The fog outlet on top of a disinfection robot sends two streams in opposite directions. It is built from two identical halves that meet on the upright plane through both streams. This brief is for that half.

Heights in mm from the top end of the fog pipe:

- pipe: 75 outside, 71 bore; the outlet slips over it by 18 and rests on its end
- seal: silicone O-ring, 75 × 2, centred at −7; a hand must be able to turn the outlet
- streams: leave 50 to 90 above the pipe's end
- whole outlet: at most 300 across the mouths and 120 above the pipe's end
- fog condenses inside; drops must run back into the pipe, not out of the mouths
- fan pressure about 100 Pa, so the finished seam must be tight
- disinfectant inside and out; the outlet is the most visible part of the robot

Yearly quantity: 2,000 halves.

Curved arms and a ring groove would trap a core in a one-piece moulding. Split on the upright plane, each half opens straight out of the tool without slides. It is ABS with 2 mm arm walls, and ultrasonic welding closes the seam.

The arms rise at 31°, and their lower walls climb all the way to the mouths, so drops on them run back to the hub and down the pipe. Each mouth is square to its arm, so the roof climbs to its lip too, and that lip stands 6 mm behind the lower one: a drop that falls from it lands inside and runs back. With a mouth that faced 8° down, the last 10 mm or so of the roof would fall toward it and the upper lip would overhang the lower by about 2 mm, so drops there would fall outside. Each arm narrows from about 34 × 25 mm inside at its root to 27 × 12 mm at the mouth, which speeds the stream up. The mouths are 240 mm apart, 73 mm above the pipe's end.

The hub is 84 mm across. Its groove is 78.6 mm, which leaves 1.8 mm for the 2 mm ring. That 10% squeeze seals and still lets a hand turn the outlet.

One side of the joint face has a 2 mm peg and the other a matching hole. Two copies turned face to face locate each other, so one mould makes both.

The model, in CadQuery:

```python
"""Outlet half. Two of these, welded face to face, make the Y outlet. z = 0 is the hub's lower edge, 18 below the pipe's end."""

import math
import cadquery as cq

mast_d = 75
hub_d, hub_h, hub_socket, outlet_t = 86, 35, 18, 2
outlet_ring_z = 11
outlet_groove_d = 78.6
outlet_peg, outlet_peg_d, outlet_peg_l = (39.8, 15.5), 2, 2.5  # locates the halves
spout_z, spout_rise, spout_step, spout_root, spout_taper = 19, 31, 20, (14.5, 19), (0.4, 0.5)  # root: half height, half width; taper: for each step
spout_rows = [(k * spout_step * math.cos(math.radians(spout_rise)), spout_z + k * spout_step * math.sin(math.radians(spout_rise)), spout_rise,
               spout_root[0] - k * spout_taper[0], spout_root[1] - k * spout_taper[1]) for k in range(7)] + [(120, 91, spout_rise, 8, 15.5)]  # x, z, rise, half height, half width; the mouth is square to its arm, so that drops run back
REAR = (0, 1, 0)


def spout_body(t=0):
    """One arm of the outlet; the room inside runs on past the mouth."""
    sections = []
    for x, z, rise, high, wide in spout_rows:
        way = cq.Vector(math.cos(math.radians(rise)), 0, math.sin(math.radians(rise)))
        run_on = 0.5 if t and x == spout_rows[-1][0] else 0
        center = cq.Vector(x, 0, z) + way * run_on
        sections.append(cq.Wire.makeEllipse(wide - t, high - t, center, way, cq.Vector(*REAR)))
    spout = cq.Workplane(obj=cq.Solid.makeLoft(sections))
    return spout.intersect(cq.Workplane("YZ").rect(400, 400).extrude(200))


def dome_middle(top, r, z):
    """Middle of the arc that leaves the axis level at top and ends at (r, z)."""
    a = math.atan2(top - z, r)
    dome_r = r / math.sin(2 * a)
    return dome_r * math.sin(a), top - dome_r * (1 - math.cos(a))


def outlet_room():
    r, z = mast_d / 2 + 0.2, outlet_ring_z
    groove = outlet_groove_d / 2
    top = hub_h - outlet_t
    return (
        cq.Workplane("YZ")
        .polyline([(0, top), (0, -2), (r + 0.8, -2), (r + 0.8, 0), (r, 0.8), (r, z - 1.5), (groove, z - 1.4), (groove, z + 1.4),
                   (r, z + 1.5), (r, hub_socket), (r - 1.7, hub_socket), (r - 1.7, hub_socket + 2)])
        .threePointArc(dome_middle(top, r - 1.7, hub_socket + 2), (0, top))
        .close()
        .revolve(360, (0, 0), (0, 1))
    )


# drawn as welded, without the energy director that melts away
hub = (
    cq.Workplane("YZ")
    .polyline([(0, hub_h), (0, 0), (mast_d / 2 + 2.8, 0), (hub_d / 2 - 1, hub_socket - 3)])
    .threePointArc((hub_d / 2 - 1.4, hub_socket + 0.5), (hub_d / 2 - 4, hub_socket + 3.5))
    .threePointArc(dome_middle(hub_h, hub_d / 2 - 4, hub_socket + 3.5), (0, hub_h))
    .close()
    .revolve(360, (0, 0), (0, 1))
)

spout = spout_body()
spout_room = spout_body(outlet_t)
half = (
    hub.union(spout)
    .union(spout.mirror("YZ"))
    .cut(outlet_room())
    .cut(spout_room)
    .cut(spout_room.mirror("YZ"))
    .intersect(cq.Workplane("XZ").rect(400, 400).extrude(100))
)

peg = cq.Workplane("XZ").center(*outlet_peg).circle(outlet_peg_d / 2).extrude(-outlet_peg_l)
peg_hole = cq.Workplane("XZ").center(-outlet_peg[0], outlet_peg[1]).circle(outlet_peg_d / 2 + 0.05).extrude(outlet_peg_l + 0.4)

result = half.union(peg).cut(peg_hole)
```
